- One of two members, left and right, that pull a rope-gripping block to and fro from a crank. 2,400 a year.
- Datum: crank pin at (0, 0), x toward the load, y up.
- Two pivots of the block at (152.1, −7.7) and (228.1, −7.7). All three pins have ends just under 12 mm that turn in this part.
- The crank's 31 mm collar stands 33 mm from the crank pin and rocks between (6.6, 32.3) and (−8.4, 31.9).
- Another member passes above in the same plane: stay below y = 16 beyond x = 50.
- Sideways room: 5.3 mm between the pins' shoulders and a bush flange.
- Load: 16 kN along x, thousands of times; oiled, with grit. The rope pulls 40 mm above the block's pivots, so the block also lifts this part at the first pivot with 16 × 40 / 76 = 8.4 kN; the crank pin and the last pivot hold it down.

With 5.3 mm of room sideways this is a plate, 5 mm thick. Each pin bears 16,000 / (12 × 5) = 267 MPa while it turns, so I use 450 HB wear plate, which needs no hardening afterwards. It is laser cut; the three holes are cut small and reamed to 12 mm, then the plate is tumbled, zinc plated and straight afterwards baked overnight at 200 °C, because hydrogen from the plating can make steel this hard brittle.

The crank eye is as large as the collar allows. With a radius of 16.8 mm it passes the collar with 33 − 15.5 − 16.8 = 0.7 mm to spare, and leaves 148 MPa across the hole. Beside the eye the upper edge runs on almost straight, and clears the collar by only 0.3 mm where it comes over the plate at one end of the stroke.

From there the plate runs nearly straight to the pivots, with a 22 mm radius belly near the first and a 15 mm radius eye round the last. The belly takes the bending from the block's lift. The crank pin holds the plate down with (8.4 × 76 − 16 × 7.7) / 228 = 2.26 kN, which makes 2.26 × 152 + 16 × 7.7 = 467 N·m at the first pivot. Across 43 × 5 mm less the hole that is about 310 MPa, and with the pull about 420 MPa, against a yield point near 1,200 MPa.

The model, in FreeCAD:

```python
"""Front slide. The origin is not the crank pin, which stands at (130.4, -32.3) here; x runs toward the load, y up."""

from math import asin, atan2, cos, degrees, radians, sin
import FreeCAD as App
import Part
from FreeCAD import Vector


def lean(length, angle):
    """A step in the side view that leans by angle from upright toward the load."""
    return Vector(length * sin(radians(angle)), length * cos(radians(angle)), 0)


def heading(a, b):
    return degrees(atan2(b.y - a.y, b.x - a.x))


CRANK_SHAFT = Vector(137, 0, 0)
PLATE = 5
PIN_END_D = 12
COLLAR_D = 31
THROW = 33
CRANK_LEAN = 11.5
COLLAR_CLEAR = COLLAR_D / 2 + 0.5
SLIDE_EYE_R = THROW - COLLAR_CLEAR - 0.2
CRANK_PINS = CRANK_SHAFT - lean(THROW, CRANK_LEAN), CRANK_SHAFT + lean(THROW, CRANK_LEAN)
BLOCKS, CAM_PITCH = (Vector(358.5, -40, 0), Vector(542.5, -40, 0)), 76  # the pivots nearer the load
PIVOTS = [(block - Vector(CAM_PITCH, 0, 0), block) for block in BLOCKS]


def belt(*discs):
    """The outline of a belt laid anticlockwise round (centre, radius) discs; a negative radius is a hollow corner."""
    following_discs = discs[1:] + discs[:1]
    outs = []
    for (a, ra), (b, rb) in zip(discs, following_discs):
        way = radians(heading(a, b)) + asin((ra - rb) / (b - a).Length)
        outs.append(Vector(sin(way), -cos(way), 0))
    edges = []
    for (a, ra), (b, rb), out, following in zip(discs, following_discs, outs, outs[1:] + outs[:1]):
        end = b + out * rb
        middle = b + (out + following).normalize() * rb
        edges.append(Part.LineSegment(a + out * ra, end).toShape())
        edges.append(Part.Arc(end, middle, b + following * rb).toShape())
    return Part.Wire(edges)


def plate(outline, holes, diameter, thickness=PLATE):
    """A flat piece on z = 0, with holes of one diameter."""
    body = Part.Face(outline).extrude(Vector(0, 0, thickness))
    return body.cut([Part.makeCylinder(diameter / 2, thickness, p) for p in holes])


crank, (short, long) = CRANK_PINS[0], PIVOTS[0]
belly = short + Vector(-8, -1, 0), 22
outline = belt((crank, SLIDE_EYE_R), belly, (long, 15), belly, (CRANK_SHAFT + Vector(0, 0.2, 0), -COLLAR_CLEAR))

result = plate(outline, (crank, long, short), PIN_END_D)
Part.show(result)
```
